This piece seats a 1.5 kg centrifuge rotor on its drive shaft; one per rotor, 300 a year. Take the large end of the shaft's cone as height zero.

The shaft's cone is 16 mm across there, 20° included, 20 mm long. A 4 mm cross pin sticks out on both sides, centre 6 mm up. An M5 screw through the rotor's frame pulls the frame down toward the shaft with 3 kN.

The aluminium frame's underside lies at 15 mm. It has a 16 H7 register, 6.5 mm deep, and two M4 threads on a 30 mm circle, for M4 x 12 screws from below with heads 7 mm across and 4 mm high.

Swinging trays pass within 52 mm of two axes that lie 67 mm to either side and 39 mm up. The rotor is put on and taken off daily, has to centre without play, and stands on this piece on the bench. Expect water and ethanol vapour at 80 °C.

Daily fitting on a cone and a pin wants something harder than aluminium that doesn't rust, and the shape is round, so I turn it from 303 stainless.

The bore repeats the shaft's cone and runs right through. At 10° a side it centres and still frees itself. A spigot of 15.98 mm, 6 mm high, locates the frame and stops 0.5 mm short of the register's bottom, so the flange takes the 3 kN.

The flange is 38 mm across and 4 mm thick. It just covers the screw heads and stays about 2 mm clear of the trays' sweep. The body below it is 21 mm across, which leaves 1 mm to the heads.

The drive slot is 4.2 mm wide and 8.5 mm deep, so it clears the top of the pin by 0.5 mm and the cone seats first. Its mouth opens in a V to 8.2 mm to find the pin.

The model, in FreeCAD:

```python
"""Hub. The origin is the middle of the lower end."""

import FreeCAD as App
import Part
from FreeCAD import Vector
from math import radians, tan

LONG_DEPTH = 14
REGISTER_D = 16
CHAMFER = 0.5
HUB_D, HUB_H, HUB_ROOT_R = 21, LONG_DEPTH + 1, 0.8  # the level trays reach LONG_DEPTH below the frame's underside, so they hang 1 mm off the bench and steady the rotor there
CONE_D = 16
CONE_ANGLE = 20
SLOT_W, SLOT_DEPTH, SLOT_LEAD = 4.2, 8.5, 2  # a hub that stands on the pin is too high for the screw to catch
HUB_FLANGE_D, HUB_FLANGE_T, HUB_PCD, HUB_HOLE = 38, 4, 30, 4.5
SPIGOT_D, SPIGOT_H = REGISTER_D - 0.02, 6
CONE_TOP_D = CONE_D - 2 * (HUB_H + SPIGOT_H) * tan(radians(CONE_ANGLE / 2))


def rim(shape, diameter, z):
    """The circular edge of this diameter at height z."""
    for edge in shape.Edges:
        if isinstance(edge.Curve, Part.Circle):
            if abs(edge.Curve.Radius - diameter / 2) < 1e-3 and abs(edge.Curve.Center.z - z) < 1e-3:
                return edge
    raise ValueError("no rim of diameter %g at z = %g" % (diameter, z))


hub = Part.makeCylinder(HUB_D / 2, HUB_H)
flange = Part.makeCylinder(HUB_FLANGE_D / 2, HUB_FLANGE_T, Vector(0, 0, HUB_H - HUB_FLANGE_T))
spigot = Part.makeCylinder(SPIGOT_D / 2, SPIGOT_H, Vector(0, 0, HUB_H))
hub = hub.multiFuse([flange, spigot]).removeSplitter()
hub = hub.cut(Part.makeCone(CONE_D / 2, CONE_TOP_D / 2, HUB_H + SPIGOT_H))

hub = hub.makeChamfer(CHAMFER, [
    rim(hub, CONE_D, 0),
    rim(hub, HUB_D, 0),
    rim(hub, HUB_FLANGE_D, HUB_H),
    rim(hub, SPIGOT_D, HUB_H + SPIGOT_H),
])
hub = hub.makeFillet(HUB_ROOT_R, [rim(hub, HUB_D, HUB_H - HUB_FLANGE_T)])

# Drive slot with a V mouth
x, y = SLOT_W / 2, -HUB_D
profile = Part.makePolygon([
    Vector(-x - SLOT_LEAD, y, 0),
    Vector(x + SLOT_LEAD, y, 0),
    Vector(x, y, SLOT_LEAD),
    Vector(x, y, SLOT_DEPTH),
    Vector(-x, y, SLOT_DEPTH),
    Vector(-x, y, SLOT_LEAD),
    Vector(-x - SLOT_LEAD, y, 0),
])
hub = hub.cut(Part.Face(profile).extrude(Vector(0, 2 * HUB_D, 0)))

for x in (-HUB_PCD / 2, HUB_PCD / 2):
    hub = hub.cut(Part.makeCylinder(HUB_HOLE / 2, HUB_H + SPIGOT_H, Vector(x, 0, 0)))

result = hub
Part.show(result)
```
